This base holds a mower's engine and generator above the deck, with their belt running underneath. Datum: the crankshaft's axis and the deck's top; y runs rearward.
- Engine, 33 kg: 80 mm pilot, four M10 on a 200 mm circle at 45°. Torque 30 N m. Its shaft also carries its pulley and, below the deck, the cutter: 6 kg more.
- Generator, 7 kg: nominally at y = 254 mm, with 19 mm of movement forward and 25 back to fit and tighten the belt. Pilot 40 mm; four M8, 170 mm across by 70 along.
- Below their mounting faces, pulleys of up to 139 mm diameter and their bolt reach 45.3 mm down.
- Deck: M8 holes 139 mm either side, at y = −100, 120 and 340.
- A generator cover, 240 mm wide inside, takes M6 screws on both sides at y = 200 and 295. A cable clip needs M5 on the right at y = −60.
- Welded on afterwards: a slotted guard inside each end, at y = −118 and 363, to keep hands from the belt; and on top, at y = 358, the lug whose nut draws the generator back.
- Vibration and wet grass; 300 a year.

The belt needs a tunnel with a stiff roof, and a hat section gives both from one sheet. I use 4 mm S235, laser-cut and bent four times.

The roof stands 48 mm above the deck, so the lowest pulley bolt clears the deck's top by 2.7 mm. The legs are 232 mm apart inside, which clears the 139 mm pulley and puts the engine bolts only 45 mm from a leg. Half the weight of engine, pulley and cutter, 39 kg in all, on that lever gives 8.6 N m, or about 13 MPa in a 240 mm length of roof.

Feet of 32 mm take the six deck bolts outside the legs, where a spanner reaches them. The stand is 495 mm long, from y = −125 to 370, which takes in the guards and the lug. Its ends are open as bent, so the guards must be in before the belt runs.

The engine's pilot hole is round, 80.5 mm. The generator's pilot and bolts run in slots with 44 mm of travel. The M8 slots are 9 mm wide, so square-necked bolts cannot turn. Clinch-nut holes in the legs serve the cover and the clip, 24 mm below the roof.

The part in CadQuery (millimetres):

```python
"""Engine stand."""

import math
import cadquery as cq

SIDES = (1, -1)  # left, right


def polar(length, degrees, centre=(0, 0)):
    return centre[0] + length * math.cos(math.radians(degrees)), centre[1] + length * math.sin(math.radians(degrees))


def square(across, along):
    """The four corners of a centred hole pattern."""
    return [(i * across / 2, j * along / 2) for i in SIDES for j in SIDES]


PLATE = 4
CLEAR = {3: 3.4, 4: 4.5, 5: 5.5, 6: 6.6, 8: 9, 10: 11, 12: 13}  # clearance holes
CLINCH = {4: (5.4, 7.9, 2), 5: (6.4, 8.7, 2), 6: (8.7, 11, 4)}  # self-clinching nuts: hole, body, height
STAND_W, STAND_H, STAND_FOOT, STAND_ENDS = 240, 48, 32, (-125, 370)
STAND_BOLTS = [(s * (STAND_W / 2 + 19), y) for s in SIDES for y in (-100, 120, 340)]
ENGINE_BOLTS, ENGINE_SPIGOT = [polar(100, 45 + 90 * k) for k in range(4)], 80
GEN_OFF = 254
GEN_BOLTS = square(170, 70)
GEN_SLIDE = (-19, 25)
COVER_SCREWS = (200, 295)
COVER_SCREW_DROP = STAND_H / 2
LOOM_CLIP_AT = (-60, STAND_H / 2)

leg, foot = STAND_W / 2 - PLATE, STAND_W / 2 + STAND_FOOT
near = [(-foot, 0), (-leg, 0), (-leg, STAND_H - PLATE), (leg, STAND_H - PLATE), (leg, 0), (foot, 0)]
far = [
    (-foot, PLATE),
    (-leg - PLATE, PLATE),
    (-leg - PLATE, STAND_H),
    (leg + PLATE, STAND_H),
    (leg + PLATE, PLATE),
    (foot, PLATE),
]

# the bent sheet: inside radii first, then the outside of the same bends
stand = (
    cq.Workplane("XZ", origin=(0, STAND_ENDS[1], 0))
    .polyline(near + far[::-1])
    .close()
    .extrude(STAND_ENDS[1] - STAND_ENDS[0])
    .edges("|Y")
    .filter(lambda e: abs(e.Center().x) < foot - 1 and PLATE / 2 < e.Center().z < STAND_H - PLATE / 2)
    .fillet(PLATE)
    .edges("|Y")
    .filter(lambda e: abs(e.Center().x) < foot - 1 and not PLATE / 2 < e.Center().z < STAND_H - PLATE / 2)
    .fillet(2 * PLATE)
)

# engine
stand = (
    stand.copyWorkplane(cq.Workplane("XY", origin=(0, 0, STAND_H)))
    .pushPoints([(0, 0)])
    .hole(ENGINE_SPIGOT + 0.5, PLATE)
    .pushPoints(ENGINE_BOLTS)
    .hole(CLEAR[10], PLATE)
)

# the generator slides to tighten the belt
gen_centre = (0, GEN_OFF + sum(GEN_SLIDE) / 2, STAND_H)
gen_travel = GEN_SLIDE[1] - GEN_SLIDE[0]
gen_opening = cq.Workplane("XY", origin=gen_centre).slot2D(gen_travel + 40.5, 40.5, 90).extrude(-PLATE)
gen_slots = (
    cq.Workplane("XY", origin=gen_centre)
    .pushPoints(GEN_BOLTS)
    .rect(CLEAR[8], gen_travel + CLEAR[8] + 1)
    .extrude(-PLATE)
    .edges("|Z")
    .fillet(1)
)
stand = stand.cut(gen_opening).cut(gen_slots)

# feet, cover screws and loom clip
stand = (
    stand.copyWorkplane(cq.Workplane("XY", origin=(0, 0, PLATE)))
    .pushPoints(STAND_BOLTS)
    .hole(CLEAR[8], PLATE)
    .copyWorkplane(cq.Workplane("YZ", origin=(STAND_W / 2, 0, 0)))
    .pushPoints([(y, STAND_H - COVER_SCREW_DROP) for y in COVER_SCREWS])
    .hole(CLINCH[6][0], STAND_W)
    .copyWorkplane(cq.Workplane("YZ"))
    .pushPoints([LOOM_CLIP_AT])
    .hole(CLINCH[5][0], STAND_W / 2)
)

result = stand
```
